Two cheeks, one in front and one behind, hold a post's guide block to the end of a robot's cross beam. Everything is measured from the post's axis at beam height. The block is 84 mm wide, 70 mm high and 64 mm thick, with M8 threads on a 64 × 44 mm rectangle and two 10 mm dowels 32 mm each side, whose distance may be 0.5 mm off. The beam offers two 13 mm bores at 65 and 135 mm inboard. A cylinder's 12 mm foot pin passes both cheeks 80 mm outboard and 10 mm down, with up to 2 kN. A snag twists the block about the beam with 1,264 N m, and the joint must not shift. Wet concrete, outdoors. One design serves all places: 480 a year.

The twist reaches the beam as a couple between the two cheeks. Their middles are 72 mm apart, so one is pushed up and the other down with 1,264 / 0.072 = 17.6 kN. That calls for S355 plate, 8 mm thick. The bearing stress at the beam's bores is still to be tested.

Clearance holes would let the joint shift, so the two beam holes are reamed to 13 mm for fitted bolts. The block's four M8 screws only clamp, and have 9 mm holes.

Two round dowel holes would jam if the distance is off. The inner one is therefore reamed round and places the cheek; the outer one is a 10 × 11 mm slot along the same line and only stops rotation.

The outline is laser-cut, 70 mm high at the block and narrower toward both ends. Reamed holes and slot are cut in one set-up, so they agree with each other.

The model, in CadQuery:

```python
"""Guide cheek."""

import cadquery as cq

POST_Y = 530
EYE_D = 12
BLOCK_W = 84
BLOCK_H = 70
CHEEK_T = 8
BLOCK_PITCH = (64, 44)
CROSS_BOLTS = (395, 465)
CROSS_BOLT_D = 13
DOWEL_D = 10
DOWEL_SLOT = 11
DOWELS = [(-BLOCK_PITCH[0] / 2, 0), (BLOCK_PITCH[0] / 2, 0)]
GRADE_OFFSET = 80
GRADE_PIN_W = -10
CLEARANCE = {3: 3.4, 4: 4.5, 5: 5.5, 6: 6.6, 8: 9, 10: 11}


def cheek_blank():
    """About the post, with +x outboard."""
    inner, h, edge, tip = CROSS_BOLTS[0] - POST_Y - 18, BLOCK_H / 2, BLOCK_W / 2 + 2, GRADE_OFFSET + 18
    return (
        cq.Workplane("XY")
        .polyline([
            (inner, -20), (-edge, -h), (edge, -h), (tip, GRADE_PIN_W - 16),
            (tip, GRADE_PIN_W + 16), (edge, h), (-edge, h), (inner, 20),
        ])
        .close()
        .extrude(CHEEK_T)
        .edges("|Z and (not >X)").fillet(5)
        .edges("|Z and >X").fillet(10)
        .rarray(*BLOCK_PITCH, 2, 2).circle(CLEARANCE[8] / 2).cutBlind(CHEEK_T)
    )


CHEEK_FITS = [(CROSS_BOLT_D, [(y - POST_Y, 0) for y in CROSS_BOLTS]), (DOWEL_D, DOWELS[:1]), (EYE_D, [(GRADE_OFFSET, GRADE_PIN_W)])]

piece = cheek_blank()
for d, spots in CHEEK_FITS:
    piece = piece.pushPoints(spots).circle(d / 2).cutBlind(CHEEK_T)

# the inner dowel places the cheek; the outer one stands in a slot and only keeps it from turning
piece = piece.pushPoints(DOWELS[1:]).slot2D(DOWEL_SLOT, DOWEL_D).cutBlind(CHEEK_T)

result = piece
```
